Design the upper face of a sandwich plate that is the whole frame of a micro quadcopter. Its partner skin lies 3.7 mm below, middle to middle. From the plate's centre, x forward, four motors of 17.6 mm diameter stand at (±40, ±50), each held by four M2 screws on a 12 mm circle, with a 4 mm circlip turning just under its foot. A speed controller 12.5 mm wide lies between each motor and the body. Four more M2 screws come at x = -12.95 and 24.75, y = ±8.75. Cage rods of 2.4 mm pass the sides at (±14, ±19.5) and the ends at (±47, ±7). Cable ties of 2.5 x 1 mm hold their hooked feet at (±14, ±13.8), (36.4, ±7) and (-40, ±7); others pass at (-38.8, ±11.1) and (-30.5, ±10.7). A battery 33 mm wide is strapped beneath. A motor may take a 150 N knock up or down. Yearly need: one.

The skin works as one flange of a beam, so it needs strength in its plane and little thickness. I laser-cut it from 0.7 mm 7075-T6 and anodise it black. The arm's root is about 18 mm wide. A 150 N knock 33 mm away gives 150 x 33/(18 x 0.7 x 3.7) = 106 MPa, about a fifth of yield.

Hexagonal pads 18.7 mm across flats carry the 17.6 mm motors. Each arm starts about 15 mm wide behind its pad and widens toward the body, where the bending is greatest. The waist is 35 mm wide, so the strap comes down just outside the 33 mm battery.

Notches of 1.7 mm radius let the side rods' lower bends tuck under the plate. The tie slots are 1.2 x 3.3 mm. Under each motor a 6 mm hole clears the circlip, and screw holes are 2.2 mm.

The part in build123d (millimetres):

```python
"""Top skin."""

import math
from build123d import *

SKIN, CORE = 0.7, 3
PLATE = 2 * SKIN + CORE
MOTOR_X, MOTOR_Y = 40, 50
ARM_ANGLE = 65
PAD_R = 10.8  # over the corners of the hexagonal motor pad
PAD_FLAT = PAD_R * math.cos(math.radians(30))
ARM_NECK, ARM_ROOT = 5.3, 38  # front edge: half width at the pad, and where it is as wide as the pad again
NECK_AT = -PAD_R + ARM_NECK / math.tan(math.radians(60))
END_X, END_HALF, SHOULDER_HALF, WAIST_HALF = 44, 10.5, 16, 17.5
CORNER_R, NOTCH_R = 1.2, 1.7
SLOT_W, SLOT_L = 1.2, 3.3
POCKET_D = 6
M2_CLEAR = 2.2
BATTERY_T = 30
STRAP_T = 1.25
PAD_T = 6
MAT_T = 1
BATTERY_Z = 2 * STRAP_T
PLATE_Z = BATTERY_Z + BATTERY_T + MAT_T + PAD_T
DECK = PLATE_Z + PLATE
ROD = 2.4
BEND_R = 3
RAIL_Y = 7
HOOP_X = 14
HOOP_LEG_Y = 19.5
TIE_T = 1
TIE_OFF = (ROD + SLOT_W) / 2 - 0.05  # from a rod to the middle of the slot beside it
HOOP_TIE_Y = 13.8
TAIL_TIE_X = -40  # these two ties hold the rails' rear hooks, and nothing else
NOSE_TIE_X = 36.4  # these two ties also hold the camera's bracket
VTX_TIE_X = -30.5
LEAD_X = -38.8
LEAD_SLOT_Y = 11.1
FOOT_CIRCLE = 12
ROTORS = {"front left": (1, 1, -1, 18), "front right": (1, -1, 1, 19), "rear right": (-1, -1, -1, 5), "rear left": (-1, 1, 1, 15)}
SLEEVE_T = 0.2
TABLE_FROM = -17.5
TABLE_TO = 27.5
TABLE_W = 23
LEG = 5.5
LEG_SET = 1.8  # the four further M2 screws hold the legs of an electronics table on the plate; its rear legs stand in this far from its end
LEG_XS = (TABLE_FROM + LEG_SET + LEG / 2, TABLE_TO - LEG / 2)
LEGS = [(x, s * (TABLE_W - LEG) / 2) for x in LEG_XS for s in (1, -1)]
VTX_W = 20


def sin(degrees):
    return math.sin(math.radians(degrees))


def cos(degrees):
    return math.cos(math.radians(degrees))


def on_arm(sx, along, across):
    """A point of a left arm: outward from its motor, and across toward the nose."""
    return (sx * (MOTOR_X + along * cos(ARM_ANGLE)) + across * sin(ARM_ANGLE), MOTOR_Y + along * sin(ARM_ANGLE) - sx * across * cos(ARM_ANGLE))


def arm_place(sx, sy):
    """On the deck under a motor, with x pointing outward along its arm."""
    return Pos(sx * MOTOR_X, sy * MOTOR_Y, DECK) * Rot(Z=math.degrees(math.atan2(sy * sin(ARM_ANGLE), sx * cos(ARM_ANGLE))))


def at_y(a, b, y):
    """Where the line through a and b has that y."""
    return (a[0] + (b[0] - a[0]) * (y - a[1]) / (b[1] - a[1]), y)


def plate_outline():
    half = [(END_X, END_HALF)]
    for sx, front_y, rear_y in ((1, SHOULDER_HALF, WAIST_HALF), (-1, WAIST_HALF, SHOULDER_HALF)):
        pad = [on_arm(sx, NECK_AT, ARM_NECK), *(on_arm(sx, PAD_R * cos(a), PAD_R * sin(a)) for a in (120, 60, 0, -60))]
        half += [at_y(pad[0], on_arm(sx, -ARM_ROOT, PAD_FLAT), front_y), *pad, at_y(pad[-1], on_arm(sx, -ARM_ROOT, -PAD_FLAT), rear_y)]
    half.append((-END_X, END_HALF))
    with BuildSketch() as outline:
        Polygon(*half, *((x, -y) for x, y in reversed(half)), align=None)
        inside = [half[k] for k in (1, 2, 9, 14)]
        fillet([v for v in outline.vertices() if any(math.dist((v.X, abs(v.Y)), p) < 0.01 for p in inside)], CORNER_R)
        with GridLocations(2 * HOOP_X, 2 * (HOOP_LEG_Y - BEND_R + NOTCH_R), 2, 2):  # the hoops' feet sit in these
            Circle(NOTCH_R, mode=Mode.SUBTRACT)
    return outline.sketch


MOTORS = [(sx * MOTOR_X, sy * MOTOR_Y) for sx, sy, _, _ in ROTORS.values()]
FEET = [(FOOT_CIRCLE / 2 * cos(a), FOOT_CIRCLE / 2 * sin(a)) for a in (45, 135, 225, 315)]
HOLES = [tuple((arm_place(sx, sy) * Pos(foot)).position)[:2] for sx, sy, _, _ in ROTORS.values() for foot in FEET] + LEGS
VTX_HALF = VTX_W / 2 + SLEEVE_T
SLOTS = [*((sx * HOOP_X + side * TIE_OFF, sy * HOOP_TIE_Y, 90) for sx in (1, -1) for sy in (1, -1) for side in (1, -1)),
         *((x, sy * RAIL_Y + side * TIE_OFF, 0) for x in (NOSE_TIE_X, TAIL_TIE_X) for sy in (1, -1) for side in (1, -1)),
         *((x, sy * y, 0) for x, y in ((LEAD_X, LEAD_SLOT_Y), (VTX_TIE_X, VTX_HALF + TIE_T / 2)) for sy in (1, -1))]
thickness = SKIN
hole = M2_CLEAR
pocket = SKIN

with BuildPart() as layer:
    extrude(plate_outline(), amount=thickness)
    with BuildSketch():
        with Locations(*HOLES):
            Circle(hole / 2)
        for x, y, direction in SLOTS:
            with Locations((x, y)):
                SlotOverall(SLOT_L, SLOT_W, rotation=direction)
    extrude(amount=thickness, mode=Mode.SUBTRACT)
    if pocket:
        with BuildSketch(Plane.XY.offset(thickness)):
            with Locations(*MOTORS):
                Circle(POCKET_D / 2)
        extrude(amount=-pocket, mode=Mode.SUBTRACT)

result = layer.part
```
